A thermal camera of 3.4 kg hangs under a bench inside a sealed camera head. Two of these parts, 83 mm apart, hold it by its barrel and fix its line of sight, so it must return to the same place after service.

Use the lens axis as the datum, y up. The barrel is Ø120, with a Ø6 dowel hole in its top, 6 deep; at the rear saddle this hole is a slot, 2 mm longer along the axis. The bench has a slot 24.1 wide with its floor at y = 100; in it are two holes for M6 screws from above, at x = ±55, and a Ø6 dowel hole at x = 0. A strap closes round the barrel from below with two M6 screws at x = ±74.

On one side a gyro starts 95 mm from the axis. Stray light inside the head must be kept down. That makes 120 pieces a year.

The part is a stiff block between a flat slot and a round barrel, so it is milled from 6061 plate and painted matt black against stray light. The end that sits in the slot, the barrel's seat and the holes are masked and stay bare: 0.05 mm of paint on each side would use up the play in the slot.

It is 24 mm thick and fits the bench's slot with 0.1 mm of play, which squares it. It is 164 mm wide, so 13 mm stay free to the gyro, and the upper corners are cut off by 10 mm. The lower edge lies on the lens axis and holds half the barrel, leaving 40 mm of metal above it.

A Ø6 hole runs straight down through the middle. One long dowel in it enters both the bench above and the barrel below, so the camera returns to the same place and roll after the strap has been opened. The M6 threads, two above and two below, are 12 mm deep. The whole camera weighs only 33 N; stiffness and place matter here, not strength.

CAD program (FreeCAD, mm):

```python
"""Lens saddle."""

import math
import FreeCAD as App
import Part
from FreeCAD import Vector

DOWEL_GRIP = 0.03
HOLE_CHAMFER = 0.3
PITCH = {3: 0.5, 4: 0.7, 5: 0.8, 6: 1, 8: 1.25, 10: 1.5}
THERMAL_Z = -118
BENCH_TOP = 4
BENCH_T = 24
BENCH_BOTTOM = BENCH_TOP - BENCH_T
SADDLE_DOWEL = (6, 50)
THERMAL_BARREL = 120
SADDLE_T = 24
SADDLE_W = 164
SADDLE_SCREWS = 110
SADDLE_SLOT = 2
STRAP_EAR = 10
STRAP_SCREWS = 148


def seats(places, y, out):
    """The mouth of each hole, z pointing out of the metal."""
    turn = App.Rotation(Vector(0, 0, 1), out)
    return [App.Placement(Vector(x, y, z), turn) for x, z in places]


def hole_shape(d, depth, floor):
    """The metal that one hole takes away, below its mouth at the origin."""
    r = d / 2
    wall = [(0, 0), (r + HOLE_CHAMFER, 0), (r, -HOLE_CHAMFER), (r, -depth)]
    points = [Vector(x, 0, z) for x, z in [*wall, *floor, (0, 0)]]
    profile = Part.Face(Part.makePolygon(points))
    return profile.revolve(Vector(0, 0, 0), Vector(0, 0, 1), 360)


def tapped(m, depth):
    core = (m - PITCH[m]) / 2
    drill_depth = depth + 2.5 * PITCH[m]
    point = core / math.tan(math.radians(59))
    return hole_shape(m, depth, [(core, -depth), (core, -drill_depth), (0, -drill_depth - point)])


def reamed(d, depth):
    return hole_shape(d, depth, [(0, -depth)])


SADDLE_TOP = BENCH_BOTTOM + SADDLE_SLOT
SADDLE_H = SADDLE_TOP - THERMAL_Z
SADDLE_TAPS = seats([(i * SADDLE_SCREWS / 2, 0) for i in (-1, 1)], SADDLE_H, Vector(0, 1, 0))
SADDLE_DOWEL_HOLE = seats([(0, 0)], SADDLE_H, Vector(0, 1, 0))
STRAP_PLACES = [(i * STRAP_SCREWS / 2, 0) for i in (-1, 1)]
STRAP_TAPS = seats(STRAP_PLACES, 0, Vector(0, -1, 0))


def saddle_outline(z):
    w = SADDLE_W / 2
    points = [
        (-w, 0),
        (w, 0),
        (w, SADDLE_H - STRAP_EAR),
        (w - STRAP_EAR, SADDLE_H),
        (-w + STRAP_EAR, SADDLE_H),
        (-w, SADDLE_H - STRAP_EAR),
        (-w, 0),
    ]
    return Part.Face(Part.makePolygon([Vector(x, y, z) for x, y in points]))


saddle = saddle_outline(-SADDLE_T / 2).extrude(Vector(0, 0, SADDLE_T))
saddle = saddle.cut(Part.makeCylinder(THERMAL_BARREL / 2, SADDLE_T + 2, Vector(0, 0, -SADDLE_T / 2 - 1)))

screw_hole = tapped(6, 12)
dowel_hole = reamed(SADDLE_DOWEL[0] - DOWEL_GRIP, SADDLE_H - THERMAL_BARREL / 2 + 1)
for seat in SADDLE_TAPS + STRAP_TAPS:
    saddle = saddle.cut(screw_hole.transformed(seat.toMatrix()))
for seat in SADDLE_DOWEL_HOLE:
    saddle = saddle.cut(dowel_hole.transformed(seat.toMatrix()))

result = saddle.removeSplitter()
Part.show(result)
```
